Please design the rear half of the cover for a survey arm's upper arm. It hides the gears and gives the fabric sleeve a smooth surface. Two a year.

Datum: the shoulder pitch axis, which is y; z runs up the arm and x forward. The front half meets yours at x = 0.

The arm swings ±110° between two cheeks whose inner faces stand at y = ±48. At the top the cheeks end 47 mm from the axis, and the covers outside them about 57 mm. On the right, a fixed boss with its gear, 89 mm across, reaches in to y = 11. On the left, the arm's own bearing lug, 50 mm across, reaches y = 47, and runs up at that width to z = 45. The arm's root has faces at y = −30 and y = 39.5, from z = 47 to 58, where a cover can be held. A gear 74 mm across stands on the centreline from z = 62 upward. Above z = 119.5 the elbow's cover turns ±60°.

It must come off with the shoulder assembled. Loads are knocks and the rub of the sleeve.

With the cheeks in place the shell can only leave backward, so nothing on it may hook round the arm. It is a plain half shell that slides out between the cheeks.

Its sides lie at y = ±46.5, 1.5 mm clear of each cheek. Round the axis it is a drum of 101 mm, which keeps the same outline as the arm swings. Openings of 92 mm on the right and 52 mm on the left clear the boss and the lug by 1.5 and 1 mm. The left one runs on up to z = 45.5, 0.5 mm above the lug. Above, the back swells to 52 mm behind the centreline and draws in again to an open top at z = 118.5, 1 mm under the elbow's cover.

Two M3 screws hold it, one from each side, at z = 52.5, in recesses 13 mm deep on the right and 3.5 mm on the left. They lie 56 mm from the axis, so with the arm upright and the shoulder's covers off, a key reaches them over the cheeks. Their bosses stand on the root's two faces.

At two a year a mould is out of the question. The shell is printed in PA12 powder, 2.5 mm thick, and painted. Where the back leans in to the open top, the wall thins to about 1.8 mm.

CAD program (build123d, mm):

```python
"""Arm shell back. The front (1) or the back (-1); each slides out between the shoulder's cheeks."""

import math
from dataclasses import dataclass, replace
from build123d import *

X, Y, Z = Vector(1, 0, 0), Vector(0, 1, 0), Vector(0, 0, 1)
CLEARANCE = {2: 2.4, 3: 3.4, 4: 4.5, 5: 5.5, 6: 6.6}  # ISO 273 medium
COUNTERBORE = {3: 6.5, 4: 7.5, 5: 9.5, 6: 11}
PLAY = 0.03
WALL = 2.5  # white covers


def at(x, y, z, way=Z, x_dir=None):
    """A place whose z points along way."""
    return Location(Plane((x, y, z), x_dir=x_dir or (Y if abs(way.X) > 0.5 else X), z_dir=way))


@dataclass(frozen=True)
class Bolts:
    """Socket screws: places are under their heads, grip is what they clamp, sink is how deep the heads lie."""
    m: int
    length: float
    grip: float
    places: tuple
    sink: float = 0

    def moved(self, place):
        return replace(self, places=tuple(place * p for p in self.places))

    def __add__(self, other):
        return replace(self, places=self.places + other.places)


def along_y(m, length, grip, y, spots, sink=0):
    return Bolts(m, length, grip, tuple(at(x, y, z, Y if y > 0 else -Y) for x, z in spots), sink)


PILOT = 1
INNER_CLAMP = 3
SEAL_RING = 4.5
SET_BACK = 0.5  # of the hub's spigot and pins, under the heads of the flexspline's screws


@dataclass(frozen=True)
class Gear:
    """A strain wave set in its housing, greased, with sealant on its faces. z = 0 is the circular spline's outer face; the output lies toward +z."""
    size: int
    ratio: int
    torque: tuple  # rated, peak
    od: float  # circular spline
    width: float
    pitch_d: float
    cup: float  # height of the flexspline's output face
    boss: tuple  # its boss: diameter, thickness, bore
    stack: tuple  # through screws: circle, count, thread, length, sink
    cup_screws: tuple  # circle, count, thread, length
    cup_pins: tuple  # through flexspline and inner clamp into the hub: circle, count, diameter, length
    out: tuple  # the hub's threads: circle, thread, depth
    out_pins: tuple  # its two dowels: circle, diameter, length
    bearing: tuple  # crossed roller: bore, outside, width
    seal: tuple  # bore, which is the hub's pilot, and outside
    gap: float  # hub face above the seal ring
    tail: str  # the input shaft's bearing in the hub
    hub_bore: float
    grams: tuple  # circular spline, flexspline, wave generator, bearing

    shell = property(lambda g: g.od + 4)
    seat = property(lambda g: g.cup + INNER_CLAMP)
    top = property(lambda g: g.seat + g.bearing[2])
    ring_top = property(lambda g: g.top + SEAL_RING)
    face = property(lambda g: g.ring_top + g.gap)
    nose = property(lambda g: g.cup - g.boss[1])
    spigot = property(lambda g: g.nose + SET_BACK)
    reader_r = property(lambda g: g.seal[0] / 2 + 3.5)


G25 = Gear(25, 160, (67, 176), 85, 10, 63.5, 32, (40, 4, 20), (75, 6, 5, 55, 1.5), (30, 8, 5, 14), (33, 4, 4, 12), (30, 4, 10), (40, 5, 12), (40, 65, 10), (50, 58), 5, "688", 12 + PLAY, (190, 65, 165, 160))
SHOULDER_GAP = 48
ARM_FACE = 57


def bore(places, *steps, lead=0, point=False):
    """Stepped holes down each place's z; steps are (diameter, depth)."""
    half, depth = [(0, 0)], 0
    for d, deep in steps:
        half += [(d / 2 + lead, 0), (d / 2, -lead)] if lead and not depth else [(d / 2, -depth)]
        half.append((d / 2, -deep))
        depth = deep
    half.append((0, -depth - point * d / 2 * math.tan(math.radians(20))))
    tool = Solid.revolve(Face(Wire.make_polygon([(r, 0, z) for r, z in half])), 360, Axis.Z)
    add([place * tool for place in places], mode=Mode.SUBTRACT)


def clearance_holes(bolts, depth=0):
    head = [(COUNTERBORE[bolts.m], bolts.sink)] if bolts.sink else []
    bore([p * Pos(0, 0, bolts.sink) for p in bolts.places], *head, (CLEARANCE[bolts.m], bolts.sink + (depth or bolts.grip)))


def wrap(circles, inset=0):
    """The face inside a band drawn anticlockwise round circles (x, y, radius); a negative radius is a hollow corner."""
    rounds = [(Vector(x, y), r - inset) for x, y, r in circles]
    runs = []
    for (a, ra), (b, rb) in zip(rounds, rounds[1:] + rounds[:1]):
        out = math.atan2((b - a).Y, (b - a).X) - math.acos((ra - rb) / (b - a).length)
        runs.append(out)
    edges, rim = [], lambda c, r, t: c + Vector(math.cos(t), math.sin(t)) * r
    for k, (c, r) in enumerate(rounds):
        before, after, (c2, r2) = runs[k - 1], runs[k], rounds[(k + 1) % len(rounds)]
        if r:
            sweep = (after - before) % math.tau if r > 0 else -((before - after) % math.tau)
            edges.append(Edge.make_three_point_arc(rim(c, r, before), rim(c, r, before + sweep / 2), rim(c, r, after)))
        edges.append(Edge.make_line(rim(c, r, after), rim(c2, r2, after)))
    return Face(Wire(edges))


def outline(corners, inset=0):
    """The face inside corners (x, y, radius), given in either sense."""
    points = [Vector(x, y) for x, y, _ in corners]
    if sum(a.cross(b).Z for a, b in zip(points, points[1:] + points[:1])) < 0:
        return outline(corners[::-1], inset)
    circles = []
    for a, b, c, (*_, r) in zip(points[-1:] + points, points, points[1:] + points[:1], corners):
        back, on = (a - b).normalized(), (c - b).normalized()
        centre = b + (back + on) * (r / abs(back.cross(on).Z))
        circles.append((centre.X, centre.Y, math.copysign(r, on.cross(back).Z)))
    return wrap(circles, inset)


def oblong(u0, u1, v0, v1, r=0, inset=0):
    return outline([(u0, v0, r), (u1, v0, r), (u1, v1, r), (u0, v1, r)], inset)


def disc(d, u=0, v=0):
    return Pos(u, v) * Face(Wire.make_circle(d / 2))


def laid(way, level):
    """The plane of an outline: (y, z) across x, (x, z) across y, (x, y) across z."""
    return Plane.YZ.offset(level) if way is X else Plane.XZ.offset(-level) if way is Y else Plane.XY.offset(level)


def slab(face, way, start, end, mode=Mode.ADD, place=Location()):
    """Extrudes an outline along x, y or z, from start to end."""
    extrude(place * (laid(way, start) * face), amount=abs(end - start), dir=heading(place, way * (end - start)), mode=mode)


def pocket(face, way, start, end, place=Location()):
    slab(face, way, start, end, Mode.SUBTRACT, place)


def heading(place, way=Z):
    return ((place * Pos(way)).position - place.position).normalized()


IDLE_LUG_D = 50
PLATFORM = (47, ARM_FACE + PILOT)
ARM_HALF = SHOULDER_GAP - 1.5  # over the shells
ARM_SHELL_BOLTS = {end: along_y(3, 10, 3.5, -33.5, [(end * 20, 52.5)], 14) + along_y(3, 10, 3.5, ARM_HALF - 3.5, [(end * 20, 52.5)], 14) for end in (-1, 1)}
BOSS_D, SEAM = 10, 0.15


def soft_block(face, way, start, end, radius, ends=(0, -1), place=Location()):
    """An outline extruded, with the edges of one end or both rounded."""
    with BuildPart(mode=Mode.PRIVATE) as block:
        slab(face, way, start, end)
        groups = block.edges().group_by(Axis((0, 0, 0), way * (end - start)))
        fillet([edge for k in ends for edge in groups[k]], radius)
    return place * block.part


def lofted(way, *levels, ruled=True):
    return Solid.make_loft([laid(way, level) * face.outer_wire() for level, face in levels], ruled)


def shell(outside, inside, *bolts):
    """The outer bodies less the inner ones, with a boss for each screw from its seat up to the skin."""
    whole = outside[0].fuse(*outside[1:]) if outside[1:] else outside[0]
    add(whole)
    for room in inside:
        add(room, mode=Mode.SUBTRACT)
    for b in bolts:
        add([whole & p * Pos(0, 0, -b.grip) * Solid.make_cylinder(BOSS_D / 2, b.grip + b.sink) for p in b.places])
        clearance_holes(b)


ARM_TOP, ARM_DRUM, ARM_BOX = 118.5, 101, (86, 30, 80)  # the box: front, half width, bottom
end = -1

front, wide, low = ARM_BOX
bodies = lambda w: [soft_block(disc(ARM_DRUM - 2 * w), Y, w - ARM_HALF, ARM_HALF - w, 4 - w),
                    lofted(Z, (12, oblong(-44, 49, -ARM_HALF, ARM_HALF, 8, w)), (60, oblong(-47, 54, -ARM_HALF, ARM_HALF, 14, w)), (100, oblong(-52, 54, -ARM_HALF, ARM_HALF, 24, w)), (ARM_TOP + bool(w), oblong(-44, 52, -ARM_HALF, ARM_HALF, 32, w))),
                    soft_block(oblong(-41, 41, -15, 44, 6, w), X, 20, 54.5 - w, 4 - w, [-1]), soft_block(oblong(-wide, wide, low, ARM_TOP - 1, 5, w), X, 30, front - w, 4 - w, [-1])]
with BuildPart() as arm:
    shell(bodies(0), bodies(WALL), ARM_SHELL_BOLTS[end])
    pocket(disc(G25.shell + 3), Y, -30, -60)
    pocket(disc(IDLE_LUG_D + 2), Y, 30, 60)
    pocket(oblong(-26, 26, 0, PLATFORM[0] - 1.5), Y, ARM_HALF - 6, SHOULDER_GAP)
    for side in (-1, 1):  # the windows over the cables, in the front half only
        pocket(oblong(-13, 13, -11, 11, 7), Z, -10, 12, Pos(52, side * 27, 60) * Rot(0, 0, side * 25) * at(0, 0, 0, X, -Z))
    pocket(oblong(-100, 100, -100, 200), X, end * SEAM, -end * 100)

result = arm.part
```
